Two of these side plates hold a 150 mm drive wheel under a turning plate; one also carries the motor, the other a brake. That makes 600 a year. Measure from the wheel's axis, and sideways from its mid-plane.

- Inside: the hub's fixed spindle, face at 32 mm, pilot 43.97 mm, six M5 threads on a 57 mm circle.
- Outside: motor or brake, face no farther out than 45 mm, spigot 70 × 3 mm, four M5 screws on a 90 mm circle at 45°.
- Above: the turning plate's underside, 110 mm up, with M6 threads at ±69 mm and, over the motor's plate only, places for 5 mm dowels at ±28 mm, all 38 mm from the mid-plane.
- Cables cross over the tyre, 40 mm wide. Their saddle rests 79 mm above the axis on an M3 screw.
- The wheel carries 1,600 N and drives with 800 N at the floor, shared by both plates.
- For a new tyre, everything must come off downward.
- Stay 20 mm above the floor.

Spindle and motor must share one axis, so both seats belong in one piece, bored in one setting. I mill it from 6061-T6, 12 mm thick. The 70 mm spigot seat is 3.5 mm deep, and the 44 mm pilot bore runs through behind it. The spindle screws' heads sink into 3 mm counterbores, so the motor's face can close over them.

Two ears 14 mm high take M6 screws from below, which lets the wheel drop out with its drives. The driving force makes 800 × 0.185 = 148 N m at the turning plate. Half of that over 138 mm between the screws is about 540 N per screw.

A gate 40 mm wide and 31 mm deep at the top passes the cables, and its floor is tapped M3 for the saddle. Both plates have press-fit dowel holes, so one part serves either side. Two pockets 6 mm deep lighten the upper part. The rounded bottom ends 52 mm below the axis, 23 mm above the floor.

The part in build123d (millimetres):

```python
"""Wheel cheek. The origin is on the wheel's axis, at the cheek's inside face, 32 mm from the wheel's mid-plane; y points up and z outward.
Its ears are screwed from below: for a new tyre, wheel, motor and brake drop out together, and the turning plate stays where it is.
Only the motor's cheek takes dowels. The brake's finds its place under the turning plate."""

import math
from build123d import *

def sin(a):
    return math.sin(math.radians(a))


def cos(a):
    return math.cos(math.radians(a))


def outline(points, radii=0):
    """A closed polygon as a face; radii rounds all corners, or those of a dict {index: radius}."""
    face = Face(Wire.make_polygon(points))
    for k, r in (radii.items() if isinstance(radii, dict) else [(k, radii) for k in range(len(points)) if radii]):
        face = face.fillet_2d(r, [face.vertices().sort_by_distance(points[k])[0]])
    return face if face.normal_at().Z > 0 else -face


WHEEL_D = 150
AXLE_Z = WHEEL_D / 2
CHEEK_T = 12
CHEEK_HALF = 55
CHEEK_R = 52
CHEEK_SCREW_X, CHEEK_DOWEL_X, CHEEK_EAR, SPINDLE_PCD, SPINDLE_PILOT = 69, 28, (76, 14), 57, 44
MODULE_Z = 185
SPIGOT_DEPTH = 3.5
CHEEK_POCKET = 6
DOWEL_PRESS = 4.99
SPINDLE_COUNTERBORE = (10, 3)
CHEEK_GATE = (40, 31)
FRAME_80 = (80, 70, 90, 5, 19, 35, 6)
X = Vector(1, 0, 0)
Y = Vector(0, 1, 0)
DOWN = (Align.CENTER, Align.CENTER, Align.MAX)
PITCH = {3: 0.5, 4: 0.7, 5: 0.8, 6: 1, 8: 1.25, 10: 1.5, 12: 1.75}
CLEAR = {3: 3.4, 4: 4.5, 5: 5.5, 6: 6.6, 8: 9, 12: 13}
SIDES = (-1, 1)


def facing(point, way, x_dir=None):
    """A place whose z points the given way."""
    return Plane(Vector(point), z_dir=way, x_dir=x_dir or (Y if abs(Vector(way).X) > 0.9 else X - Vector(way) * Vector(way).X)).location


def polar(radius, angle):
    return radius * cos(angle), radius * sin(angle)


def bolt_circle(pcd, count, start=0):
    return [polar(pcd / 2, start + 360 * k / count) for k in range(count)]


def on(points, z):
    """Places at a height, facing up."""
    return [Pos(x, y, z) for x, y in points]


def drill(places, d, depth):
    with Locations(*places):
        Cylinder(d / 2, depth, align=DOWN, mode=Mode.SUBTRACT)


def tap_blind(places, d, depth):
    """A thread, and the core hole that runs on under it."""
    drill(places, d, depth)
    drill(places, round(d - PITCH[d] + 0.001, 1), depth + 1.6 * PITCH[d])


def both_sides(points):
    """A half outline (u, v) with its mirror image in v."""
    return [*points, *((u, -v) for u, v in reversed(points))]


def cheek_outline():
    """The cheek about the wheel's axis, with a gate at the top for the cables, and two ears."""
    top, (ear, thick) = MODULE_Z - AXLE_Z, CHEEK_EAR
    side = [(CHEEK_GATE[0] / 2, top - CHEEK_GATE[1]), (CHEEK_GATE[0] / 2, top), (ear, top), (ear, top - thick), (CHEEK_HALF, top - thick),
        (CHEEK_HALF, top - 30), (CHEEK_R, 0), (CHEEK_R, -CHEEK_R)]
    return outline([*side, *((-x, y) for x, y in reversed(side))], {0: 10, 15: 10, 4: 8.5, 11: 8.5, 7: CHEEK_R - 2, 8: CHEEK_R - 2})


def cheek_pockets():
    return [Pos(s * 36, 66) * outline(both_sides([(-10, 16), (10, 16)]), 6) for s in SIDES]


_, spigot, pcd, screw, *_ = FRAME_80
top = lambda x: [facing((s * x, MODULE_Z - AXLE_Z, CHEEK_T / 2), Y) for s in SIDES]
with BuildPart() as cheek:
    extrude(cheek_outline(), CHEEK_T)
    extrude([Pos(0, 0, CHEEK_T) * p for p in cheek_pockets()], -CHEEK_POCKET, mode=Mode.SUBTRACT)
    drill([Pos(0, 0, CHEEK_T)], spigot, SPIGOT_DEPTH)
    drill([Pos(0, 0, CHEEK_T)], SPINDLE_PILOT, CHEEK_T)
    drill(on(bolt_circle(SPINDLE_PCD, 6), CHEEK_T - SPIGOT_DEPTH), *SPINDLE_COUNTERBORE)
    drill(on(bolt_circle(SPINDLE_PCD, 6), CHEEK_T), CLEAR[5], CHEEK_T)
    drill(on(bolt_circle(pcd, 4, 45), CHEEK_T), screw, CHEEK_T)
    chamfer(cheek.edges().filter_by(GeomType.CIRCLE).filter_by(lambda e: (round(2 * e.radius, 2), round(e.center().Z, 2)) in ((spigot, CHEEK_T),
        (SPINDLE_PILOT, 0)) and e.is_closed), 0.5)
    drill(top(CHEEK_SCREW_X), CLEAR[6], CHEEK_EAR[1])
    tap_blind([facing((0, MODULE_Z - AXLE_Z - CHEEK_GATE[1], CHEEK_T / 2), Y)], 3, 8)
    drill(top(CHEEK_DOWEL_X), DOWEL_PRESS, 12)
    with Locations(*top(CHEEK_DOWEL_X)), Locations((0, 0, -12)):
        Cone(0, 2.4, 1.4, align=DOWN, mode=Mode.SUBTRACT)

result = cheek.part
```
